Backup batteries in a palletizing robot's base sit behind a flat steel lid, 130 x 76 mm, screwed from outside over a 96 x 62 mm opening. Four M4 screws stand on a 114 x 56 mm pattern about the same centre. The joint must keep out cement dust and splashes, tolerate grease, and seal again each time the cells are changed. 300 a year are needed.

Both faces are painted sheet steel and not quite flat, so the seal has to give. NBR sheet 2 mm thick does that and withstands grease. It also springs back when the lid comes off, where a bead of sealant would have to be scraped away and laid again.

The gasket follows the lid's outline with 6 mm corners and leaves the whole opening free. It is one closed frame, so there is no joint at the corners to leak. Its sides are 17 mm wide and hold the screws, and the long edges are 7 mm wide.

The 4.5 mm screw holes leave nearly 7 mm of rubber toward the opening and almost 6 mm toward the edge, so dust that creeps in under a screw's head still meets rubber on its way to the opening. The threads go right through the steel behind, though, and the gasket does not shut them: the screws need thread locker, fresh each time the cells are changed. Laser cutting needs no die, which 300 a year would hardly repay.

CAD program (build123d, mm):

```python
"""Lid gasket."""

from build123d import *

METRIC = {3: (0.5, 5.5, 2.5, 3.4, 6.5), 4: (0.7, 7, 3, 4.5, 8), 5: (0.8, 8.5, 4, 5.5, 10), 6: (1, 10, 5, 6.6, 11), 8: (1.25, 13, 6, 9, 15),
          10: (1.5, 16, 8, 11, 18), 12: (1.75, 18, 10, 13.5, 20), 16: (2, 24, 14, 17.5, 26), 20: (2.5, 30, 17, 22, 33)}


def oblong(width, height, r=0, u=0, v=0):
    return [(u + a * width / 2, v + b * height / 2, r) for a, b in ((-1, -1), (1, -1), (1, 1), (-1, 1))]


GASKET_T = 2
LID, LID_WINDOW, LID_PITCH = (130, 76), (96, 62), (114, 56)  # outline of the lid, the opening under it, and the pattern of its screws
LID_HOLES = [corner[:2] for corner in oblong(*LID_PITCH)]

with BuildPart() as gasket:
    with BuildSketch():
        RectangleRounded(*LID, 6)
        RectangleRounded(*LID_WINDOW, 3, mode=Mode.SUBTRACT)
        with Locations(*LID_HOLES):
            Circle(METRIC[4][3] / 2, mode=Mode.SUBTRACT)
    extrude(amount=GASKET_T)

result = gasket.part
```
